A guitar hangs from its strap on two of these, so we need 40,000 a year. Each stands on the edge of the wooden body, on a felt washer 11 mm in diameter and 1 mm thick. A countersunk wood screw, 3.5 × 30 mm with a 7 mm head, goes through it along its axis. At least 18 mm of the screw must end up in the wood.

The strap's end is leather, 2 to 4 mm thick, with a hole of about 9 mm and a short slit. It must go on by hand and must not slip off while playing. The guitar weighs up to 4.2 kg; allow for all of it on one button with a threefold jerk, 125 N, in any direction. Sweat and strap leather rub on it daily.

The strap needs a waist to sit in and a head that it can't pass by itself. I turn the button from C360 brass and chrome it, since leather and sweat would soon wear paint.

The head is 13 mm in diameter: the slit lets a 9 mm hole over it by hand, and the hole alone holds. Below it, a cove of 3 mm radius narrows the waist to 7 mm. At the edge of a 9 mm hole it is still 4.5 mm high, room for 4 mm leather, which bears on a round surface. The foot is 10 mm wide, so the felt shows slightly round it and the metal stays off the paint.

The button is 9.5 mm long. With the felt, that leaves 30 - 10.5 = 19.5 mm of screw in the wood. The 3.8 mm hole leaves 1.6 mm of wall at the waist, and a 7 mm countersink sets the screw flush. A straight pull of 125 N puts 125 / (π × 3.5 × 19.5) = 0.6 N/mm² on the thread's surface in the wood.

The part in CadQuery (millimetres):

```python
"""Strap button."""

import math

import cadquery as cq

STRAP_D = 13
STRAP_FOOT = 10
STRAP_L = 9.5
STRAP_EDGE = 0.8
COVE_Z, COVE_R = 4, 3  # the strap button's waist
STRAP_SINK = (3.8, 7)

# height at which the cove runs out into the foot
foot_z = COVE_Z - math.sqrt(COVE_R**2 - ((STRAP_D - STRAP_FOOT) / 2) ** 2)

button = (
    cq.Workplane("XZ")
    .moveTo(0, 0)
    .lineTo(STRAP_FOOT / 2, 0)
    .lineTo(STRAP_FOOT / 2, foot_z)
    .threePointArc((STRAP_D / 2 - COVE_R, COVE_Z), (STRAP_D / 2, COVE_Z + COVE_R))
    .lineTo(STRAP_D / 2, STRAP_L)
    .lineTo(0, STRAP_L)
    .close()
    .revolve(360, (0, 0), (0, 1))
    .faces(">Z")
    .edges()
    .fillet(STRAP_EDGE)
    .faces(">Z")
    .workplane(origin=(0, 0, STRAP_L))
    .cskHole(STRAP_SINK[0], STRAP_SINK[1], 90)
)

result = button
```
